Please design the part that holds one gearmotor down on a robot car's circuit board. x is measured outward from the car's middle, heights from the board.

The motor lies on the board, axis 5 mm up. Its can is 12 wide and 10 high with round sides, from x = 15 to 30. A 12 x 10 gearbox follows, to x = 39. The gearbox is open: a 0.7 mm square-cornered plate at x = 30, then bare gears, the first 5 mm across and 3.5 mm off the axis, seen from the wheel up to the right at 33° from level. Two 2.4 mm pillars run the gearbox's length, one 3 mm above the axis and 3.6 mm to the left, the other diagonally opposite.

The board has 2.2 mm holes at x = 25.5, 9.3 mm fore and aft of the axle, and 1.5 mm holes at x = 28 and 23, 7.3 mm to opposite sides. The tyre starts at x = 33.5, and a cell holder 12.4 mm behind the axle.

Loads: 37 mN·m at stall, and about 30 N along the shaft when a wheel is pushed on or pulled off. The same part serves left and right; 8,000 a year.

Since the motor already lies on the board, the part only has to press it down: a bridge in PA6, injection moulded, with the board as the other jaw. The tunnel is 9.8 mm high for a 10 mm can, so the feet stay 0.2 mm off the board and the screws always clamp.

Two narrow saddles with the can's own 6 mm radius centre it. The 30 N along the shaft goes into the gearbox's rear plate. Inward, its square corners meet the outer saddle. Outward, a 0.6 mm lip in one upper corner catches about 3.5 mm² of it beyond its lead-in chamfer, at 30 / 3.5 = 9 MPa. The lip fills only that corner, and clears the first gear by at least 1.2 mm and the upper pillar by 0.2 mm, whichever way up the motor lies.

The ears are 3 mm high with pockets whose crush ribs grip the M2 nuts, so these stay put while the screws come from below. Stall torque loads each by 37 / 18.6 = 2 N. Two 1.45 mm pegs set the bracket square.

The ribs are there because M2 nuts may be as narrow as 3.82 mm across flats: in a plain pocket 0.06 mm tight on the full 4 mm, such a one would sit 0.12 mm loose and could lift as its screw starts. So each pocket is 4.1 mm across flats and has three crush ribs 0.2 mm high, on alternate flats. The narrowest nut still crushes them by 0.06 mm, and one of the full 4 mm by 0.15 mm, which leaves 0.05 mm beside it for the crushed plastic. Only the ribs have a lead-in: one of 0.15 mm round the whole pocket would undercut the bracket's wall by 0.07 mm.

CAD program (CadQuery, mm):

```python
"""Motor bracket. x points outward from the middle between its screws, 25.5 from the car's middle; z = 0 is the feet, 0.2 above the board."""

from math import cos, radians, tan
import cadquery as cq

DRAFT = 0.75
LEAN = tan(radians(DRAFT))
TYRE_D = 43
AXLE_Z = TYRE_D / 2
MOTOR_X = 39
MOTOR_W = 12
MOTOR_H = 10
GEARBOX_L = 9
PLATE_T = 0.7
DECK_Z = AXLE_Z - MOTOR_H / 2
M2_HOLE = 2.2
BRACKET_X, BRACKET_IN, BRACKET_OUT, BRACKET_W, BRACKET_TOP, BRACKET_R = 25.5, -7.2, 6.2, 14.4, 1.3, 1.5
EAR_Y, EAR_W, EAR_END, EAR_R, EAR_H = 9.3, 6.8, 12.3, 2.9, 3
EAR_FLOOR, NUT_LEAD_H, NUT_LEAD = 1.4, 0.5, 0.15
NUT_PLAY, NUT_RIB_H, NUT_RIB_W = 0.1, 0.2, 0.4  # the nuts are pressed into their pockets, and crush three ribs there
BRACKET_PLAY, BRACKET_RIB, BRACKET_LEAD = 0.1, 0.9, 0.3
BRACKET_LIP, LIP_FOOT = 0.6, 0.8  # its width, and the height of its lower end over the axle
BRACKET_PEGS = [(2.5, 7.3), (-2.5, -7.3)]
BRACKET_PEG_D = 1.45
BRACKET_PEG_L = 1.5
CLAMP_GAP = 0.2  # under the feet, so that the screws always draw the saddles onto the can
BRACKET_Z = DECK_Z + CLAMP_GAP
M2_NUT = (2, 4, 1.6)


def bracket_room():
    """The tunnel for the motor, which the mould's core forms."""
    high, wide = MOTOR_H - CLAMP_GAP, MOTOR_W + 2 * BRACKET_PLAY
    plate, axis_z = MOTOR_X - GEARBOX_L - BRACKET_X, AXLE_Z - BRACKET_Z
    lip, foot = plate + PLATE_T + BRACKET_PLAY, axis_z + LIP_FOOT
    # On the outward side of the gearbox's rear plate a lip keeps the motor from sliding out. It fills only the upper corner
    # away from the first gear, which it clears by at least 1.2 whichever flat of the motor lies up
    hook = (
        cq.Workplane("YZ", origin=(lip, 0, 0))
        .polyline([(0, high + 1), (-wide, high + 1), (-wide, foot), (BRACKET_LIP - wide / 2 - 0.05, foot),
                   (BRACKET_LIP - wide / 2, high - BRACKET_LIP), (-BRACKET_LIP * LEAN, high - BRACKET_LIP)])
        .close()
        .extrude(BRACKET_OUT - lip + 2)
        .faces("<X").edges("|Y").edges("not >Z")
        .chamfer(BRACKET_LEAD)
    )
    # Two bays: over the can, and over the gearbox
    spread = 2 * high * tan(radians(0.5))
    room = cq.Workplane("XY")
    for start, end in ((BRACKET_IN + BRACKET_RIB + 0.2, plate - BRACKET_RIB - 2 * BRACKET_PLAY), (plate - BRACKET_PLAY, BRACKET_OUT + 1)):
        room = room.moveTo((start + end) / 2, 0).rect(end - start + spread, wide + spread).extrude(high, taper=0.5)
    room = room.cut(hook)
    # The saddles have the can's own radius and centre it; the mouth has a lead-in
    section = cq.Workplane("YZ", origin=(BRACKET_IN - 1, 0, 0))
    length = lip - BRACKET_IN + 1 - BRACKET_PLAY
    flank = [(wide / 2 + BRACKET_LEAD + 0.1, 0), (wide / 2, BRACKET_LEAD + 0.1), (MOTOR_W / 2, axis_z)]
    saddles = (
        section.moveTo(0, axis_z).circle(MOTOR_W / 2).extrude(length)
        .union(section.polyline(flank + [(-y, z) for y, z in reversed(flank)]).close().extrude(length))
        .intersect(section.moveTo(0, high / 2).rect(BRACKET_W, high).extrude(length))
    )
    return room.union(saddles)


def bracket_body():
    body = (
        cq.Workplane("XY")
        .moveTo((BRACKET_IN + BRACKET_OUT) / 2, 0)
        .rect(BRACKET_OUT - BRACKET_IN, BRACKET_W)
        .extrude(MOTOR_H - CLAMP_GAP + BRACKET_TOP, taper=0.5)
        .faces(">Z").edges("|X")
        .fillet(BRACKET_R)
    )
    ears = cq.Sketch().rect(EAR_W, 2 * EAR_END).vertices().fillet(EAR_R).reset()
    body = body.union(cq.Workplane("XY").placeSketch(ears).extrude(EAR_H, taper=DRAFT))
    # Two pegs set it square on the board
    pegs = cq.Workplane("XY").pushPoints(BRACKET_PEGS).circle(BRACKET_PEG_D / 2).extrude(-BRACKET_PEG_L)
    return body.union(pegs).faces("<Z").edges().chamfer(BRACKET_LEAD)


body, room = bracket_body(), bracket_room()
bracket = body.cut(room)

# Pockets for the M2 nuts, each with crush ribs on alternate flats
pocket = (M2_NUT[1] + NUT_PLAY) / 2
corner = 2 / cos(radians(30))  # a hexagon's width over corners, per distance from its middle to a flat
floor = cq.Workplane("XY", origin=(0, 0, EAR_FLOOR))
ribs = floor.polarArray(pocket, 30, 360, 3).rect(2 * NUT_RIB_H, NUT_RIB_W).extrude(EAR_H - EAR_FLOOR)
nut = floor.polygon(6, pocket * corner).extrude(EAR_H - EAR_FLOOR).cut(ribs)
# The lead-in cuts only the ribs, so that it doesn't undercut the wall
lead = (
    cq.Workplane("XY", origin=(0, 0, EAR_H - NUT_LEAD_H))
    .polygon(6, (pocket - NUT_RIB_H) * corner)
    .workplane(offset=NUT_LEAD_H)
    .polygon(6, (pocket - NUT_RIB_H + NUT_LEAD) * corner)
    .loft(ruled=True)
)
hole = cq.Workplane("XY").circle(M2_HOLE / 2).extrude(EAR_H)
for y in (-EAR_Y, EAR_Y):
    for tool in (nut, lead, hole):
        bracket = bracket.cut(tool.translate((0, y, 0)))

result = bracket
```
